Molten sugar at up to 180 °C leaves a heated aluminium pot through this part as a 1.5 mm strand, at about 140 mm³/s. It screws into an M12 x 1 thread in the pot's flat underside and ends level with a PTFE face 10.5 mm above that underside; in the PTFE is a 4 mm outlet, which a 5 mm ball shuts from below. The part must guide the ball, let it drop about 2 mm with melt flowing past, and seat its spring, 3.4 mm across and 12.5 mm long when free, so that it is pressed by about 3 mm while the ball is shut. The mouth should hang 5 to 10 mm below the pot, the part comes out with a spanner for washing, and 300 are needed a year.

The tip hangs outside the heated pot, so it must conduct heat well or the sugar sets in it. Brass does that far better than stainless steel, and C260 has almost no lead, as food needs. I turn it from 14.29 mm hexagon bar, which leaves the spanner flats ready-made, 3.5 mm high.

From the top, a 5.2 mm bore guides the ball and a 4.2 mm bore below it holds the spring. The rim between them stops the ball after 2 mm. A ball on a full rim would shut the flow again, so an 8.2 x 3.4 mm slot is milled across both bores. It leaves about 10 mm² beside the ball, over five times the 1.8 mm² of the 1.5 mm bore.

The spring's seat lies 9.4 mm below its contact with the shut ball, which gives the 3 mm of compression. The mouth is 7 mm below the pot, with a 1.5 mm bore in a 2.4 mm tip, narrow so that little sugar clings to it.

CAD program (CadQuery, mm):

```python
"""Nozzle. Heights count from its mouth: the pot's underside lies at 7, the PTFE face at 17.5."""

import math
import cadquery as cq

POT_Z = (7, 112.5)
LINER_Z = (17.5, 38.5)
NOZZLE_AF = 14.287
NOZZLE_HEX_Z = 3.5
NOZZLE_THREAD = 12
NOZZLE_L = LINER_Z[0]
NOZZLE_BORE = 1.5
NOZZLE_TIP = 2.4
NOZZLE_CONE = 43
BALL_D, VALVE_SEAT_D, VALVE_LIFT, BALL_GUIDE_D, BYPASS, BYPASS_Z, NOZZLE_WAY, NOZZLE_WAY_Z = 5, 4, 2, 5.2, (8.2, 3.4), 10, 4.2, 4.8


def half(*points):
    """A round piece from half its section, as radii and heights."""
    return cq.Workplane("XZ").polyline(points).close().revolve(360, (0, 0, 0), (0, 1, 0))


def on_ball(d):
    """How far from the ball's centre a rim of this diameter touches it."""
    return math.sqrt(BALL_D ** 2 - d ** 2) / 2


NOZZLE_CONE_R, NOZZLE_RELIEF = NOZZLE_TIP / 2 + NOZZLE_HEX_Z * math.tan(math.radians(NOZZLE_CONE / 2)), (10.4, 2)
BALL_Z = LINER_Z[0] - on_ball(VALVE_SEAT_D)
BALL_GUIDE_Z = BALL_Z - VALVE_LIFT - on_ball(NOZZLE_WAY) + 0.3 * (BALL_GUIDE_D - NOZZLE_WAY)  # the open ball stops on the rim of the spring's hole

r, relief, seat = NOZZLE_THREAD / 2, NOZZLE_RELIEF[0] / 2, POT_Z[0]

body = half(
    (0, 0),
    (NOZZLE_TIP / 2, 0),
    (NOZZLE_CONE_R, NOZZLE_HEX_Z),
    (relief, seat),
    (relief, seat + NOZZLE_RELIEF[1]),
    (r, seat + NOZZLE_RELIEF[1]),
    (r, NOZZLE_L - 0.7),
    (r - 0.7, NOZZLE_L),
    (0, NOZZLE_L),
)

# mouth, spring's hole and ball guide, with the drills' conical ends
bore = half(
    (0, 0),
    (NOZZLE_BORE / 2, 0),
    (NOZZLE_BORE / 2, NOZZLE_WAY_Z - 0.3 * (NOZZLE_WAY - NOZZLE_BORE)),
    (NOZZLE_WAY / 2, NOZZLE_WAY_Z),
    (NOZZLE_WAY / 2, BALL_GUIDE_Z - 0.3 * (BALL_GUIDE_D - NOZZLE_WAY)),
    (BALL_GUIDE_D / 2, BALL_GUIDE_Z),
    (BALL_GUIDE_D / 2, NOZZLE_L),
    (0, NOZZLE_L),
)

# the melt passes the ball on both sides
bypass = cq.Workplane("XY").workplane(offset=BYPASS_Z).slot2D(*BYPASS).extrude(NOZZLE_L)

result = (
    cq.Workplane("XY")
    .workplane(offset=NOZZLE_HEX_Z)
    .polygon(6, NOZZLE_AF / math.cos(math.radians(30)))
    .extrude(seat - NOZZLE_HEX_Z)
    .union(body)
    .cut(bore)
    .cut(bypass)
)
```
